This is the flank of a pallet shuttle's welded frame, 400 a year. Coordinates are (along the lane from mid-length, above the rail ledge), in mm.

- Wheel-bearing housings at (±350, 62.5): 72 spigot, four M6 at 45° on 84; up to 6.6 kN each.
- Deck-guide blocks at (±105, 105): four M8, ±20 x ±21, adjustable.
- Corner blocks: M8 at ±436 and ±468, height 91.
- Cross members, 8 thick, inner faces at ±417: 30 high tabs at height 91 pass through.
- Belly top at 15; end panels' faces at ±497, their flanges 21 long with 164 between.
- Lift bearing units, 148 x 80 ovals at (±218.2, 92), pass through and slide 1 inward, 6 outward.
- Side cover: M4 at (0, ±276; 36) and (0, ±290; 134).
- Sensors: M4 at (±461, ±489; 24), M12 x 1 at (474, 128), 14 mm grommets at (±441, 34.5).
- Driver access: four screws at 45° on 100 about (0, 92), two at (±68, 92).

The wheels and the deck guides both hang on this plate, so hole positions matter more than bulk. I laser-cut it from 8 mm S235, which welds well and takes the threads directly. The 72 mm bearing seats are bored after welding, so distortion can't misalign them. At 6.6 kN the spigot presses on its seat with 6,600 / (72 x 8) = 11 MPa.

Two oval windows, 161 x 86 mm, pass the bearing units with at least 1.5 mm all round over their whole slide. They leave 34 mm of plate below and 44 mm above.

The guide blocks get 9 mm clearance holes for M8, so they can be set to their posts before tightening. Slots of 8.6 x 30.6 mm take the cross members' tabs. Beyond ±475 the plate is 162 mm high with 3 mm chamfers, to slip between the end panels' flanges and clear their bends. Six 16 mm holes pass a driver to the screws further in.

The model, in CadQuery:

```python
"""Side plate."""

import math
import cadquery as cq

HALF_L = 500  # over the end panels
BELLY_Z = 12  # underside of the belly, above the ledge
TOP_Z = 182
SKIN = 3  # belly, end panels and covers
PLATE = 8  # chassis plates
FLOOR_Z = BELLY_Z + SKIN
CEILING_Z = TOP_Z - SKIN
CROSS_Y = 417  # inboard face of the cross members
TAB_PLAY = 0.6  # hot-rolled plate in a laser-cut slot; the welding jig places it
SEAM = 1  # round covers, lid and end panels
PANEL_R = 3  # inside bends
PANEL_FLANGE = 24
BELLY_Y = HALF_L - PANEL_FLANGE - SEAM
CELL_BODY = (31, 20, 11)
LANE_BLOCK = (40, 44, 10)
LANE_BLOCK_Z = 24
LANE_SCREWS = (8, 36)
LANE_Z = LANE_BLOCK_Z + (LANE_BLOCK[2] + CELL_BODY[2]) / 2  # beam and lead
GROMMET_Y = 441
GROMMET_HOLE = 14
KEY_HOLE = 16  # passes a driver to the screws further in, and the heads of the two M4, but not of the four M10
AXLE_Y = 350
WHEEL_D = 125
AXLE_Z = WHEEL_D / 2
HOUSING_D = 72
HOUSING_PCD = 84
LEAD_IN = 0.5  # chamfer at the mouth of a bore
CORNER_Y = HALF_L - SKIN  # the corner blocks' face behind the panel's ear
CORNER, CORNER_Z = (55, CORNER_Y - CROSS_Y - PLATE, 30), 91
CORNER_SCREWS = (436, 468)
RAIL_CELL = (474, 128)
CHAIN_12B = dict(pitch=19.05, roller=12.07, inside=11.68, inner=15.62, plate=1.85, pin=5.72, wide=22.7, high=16.1, tooth=11.1)
LIFT_CHAIN = (CHAIN_12B, 15, 19, 40)
CHAIN_SLACK = 0.5  # off each distance between sprockets, so that the chain closes on a welded chassis
TAKE_UP = (-1, 6)  # the lift shafts and the travel motor slide so far in slots to tension their chains
SLIDE, SLIDE_MIDDLE = TAKE_UP[1] - TAKE_UP[0], sum(TAKE_UP) / 2


def pitch_radius(chain, teeth):
    return chain["pitch"] / 2 / math.sin(math.pi / teeth)


def chain_layout(chain, n1, n2, links):
    """Distance between the sprockets, the slant of the chain's runs in degrees, and the pitches in each run."""
    step, centres = pitch_radius(chain, n2) - pitch_radius(chain, n1), links * chain["pitch"] / 4
    for _ in range(8):
        slant = math.asin(step / centres)
        run = (links - (n1 + n2) / 2 - (n2 - n1) * slant / math.pi) / 2
        centres = run * chain["pitch"] / math.cos(slant) - CHAIN_SLACK
    return centres, math.degrees(slant), run


def polar(radius, degrees, about=(0, 0)):
    return about[0] + radius * math.cos(math.radians(degrees)), about[1] + radius * math.sin(math.radians(degrees))


def four(pcd, about=(0, 0)):
    return [polar(pcd / 2, 45 + 90 * k, about) for k in range(4)]


LIFT_REDUCER = dict(d=115, long=165, pilot=80, pcd=100, screw=10, shaft=32, out=65, key=(56, 34), ratio=280)
LIFT_Y = chain_layout(*LIFT_CHAIN)[0]
LIFT_Z = 92
UNIT_FLANGE = (148, 80)
UNIT_PITCH = 117
POST_Y = 105
GUIDE_Z = 105
GUIDE_SCREWS = [(u, v) for u in (-20, 20) for v in (-21, 21)]
SIDE_WINDOW_PLAY = 3
SIDE_COVER_Z = 85
SIDE_COVER_SCREWS = [(s * u, v) for u, v in ((276, -49), (290, 49)) for s in (-1, 0, 1)]
WINDOW_SCREWS = [(-68, 0), (68, 0)]
CLEAR = {3: 3.4, 4: 4.5, 5: 5.5, 6: 6.6, 8: 9, 10: 11}
SENSOR_THREAD = (12, 1)  # M12 x 1
AXLES = [(AXLE_Y, AXLE_Z), (-AXLE_Y, AXLE_Z)]  # driven, idler
WHEEL_TAPS = [p for c in AXLES for p in four(HOUSING_PCD, c)]
LIFT_SLOTS = [(s * (LIFT_Y + SLIDE_MIDDLE), LIFT_Z) for s in (-1, 1)]
LANE_BLOCK_TAPS = [(s * (CORNER_Y - y), LANE_BLOCK_Z) for s in (-1, 1) for y in LANE_SCREWS]
GROMMET_HOLES = [(s * GROMMET_Y, LANE_Z) for s in (-1, 1)]
CORNER_TAPS = [(s * y, CORNER_Z) for s in (-1, 1) for y in CORNER_SCREWS]
SIDE_COVER_TAPS = [(u, SIDE_COVER_Z + v) for u, v in SIDE_COVER_SCREWS]
WINDOW_TAPS = [(u, LIFT_Z + v) for u, v in WINDOW_SCREWS]
GUIDE_HOLES = [(s * POST_Y + u, GUIDE_Z + v) for s in (-1, 1) for u, v in GUIDE_SCREWS]
LIFT_HOLES = four(LIFT_REDUCER["pcd"], (0, LIFT_Z))


def unit_outline(play=0.0, travel=0.0):
    """The oval flange of a bearing unit, with a play all round and lengthened by its travel."""
    middle, end, reach = UNIT_FLANGE[1] / 2 + play, (UNIT_FLANGE[0] - UNIT_PITCH) / 2 + play, (UNIT_PITCH + travel) / 2
    slant = math.degrees(math.acos((middle - end) / reach))
    left, right = (-reach, 0), (reach, 0)
    return (
        cq.Workplane("XY")
        .moveTo(*polar(middle, slant))
        .threePointArc((0, middle), polar(middle, 180 - slant))
        .lineTo(*polar(end, 180 - slant, left))
        .threePointArc((-reach - end, 0), polar(end, 180 + slant, left))
        .lineTo(*polar(middle, 180 + slant))
        .threePointArc((0, -middle), polar(middle, -slant))
        .lineTo(*polar(end, -slant, right))
        .threePointArc((reach + end, 0), polar(end, slant, right))
        .close()
    )


window = unit_outline(SIDE_WINDOW_PLAY, SLIDE).extrude(PLATE)
middle = cq.Workplane("XY", origin=(0, (FLOOR_Z + CEILING_Z) / 2, 0))
tab_slots = (
    cq.Workplane("XY")
    .pushPoints([(s * (CROSS_Y + PLATE / 2), CORNER_Z) for s in (-1, 1)])
    .rect(PLATE + TAB_PLAY, CORNER[2] + TAB_PLAY)
    .extrude(PLATE)
)
plate = (
    middle.rect(2 * (HALF_L - SKIN), CEILING_Z - FLOOR_Z - 2 * SEAM)  # its ends slip between the end panels' flanges
    .extrude(PLATE)
    .edges("|Z")
    .chamfer(PANEL_R)
    .union(cq.Workplane("XY", origin=(0, (FLOOR_Z + CEILING_Z) / 2, 0)).rect(2 * BELLY_Y, CEILING_Z - FLOOR_Z).extrude(PLATE))
    .cut(tab_slots)
)
for u, v in LIFT_SLOTS:  # shafts, bearing units, cranks and followers go in here; with the deck up, a socket reaches both nuts of the unit
    plate = plate.cut(window.translate((u, v, 0)))

plate = (
    plate.faces(">Z")
    .workplane(origin=(0, 0, 0))
    .pushPoints(AXLES)
    .cskHole(HOUSING_D, HOUSING_D + 2 * LEAD_IN, 90)
    .pushPoints(WHEEL_TAPS)
    .hole(6)
    .pushPoints(LIFT_HOLES + WINDOW_TAPS)
    .hole(KEY_HOLE)
    .pushPoints(CORNER_TAPS)
    .hole(8)
    .pushPoints(SIDE_COVER_TAPS + LANE_BLOCK_TAPS)
    .hole(4)
    .pushPoints(GROMMET_HOLES)
    .hole(GROMMET_HOLE)
    .pushPoints([RAIL_CELL])
    .hole(SENSOR_THREAD[0])
    .pushPoints(GUIDE_HOLES)
    .hole(CLEAR[8])  # the blocks are set to the posts, then tightened
)

result = plate
```
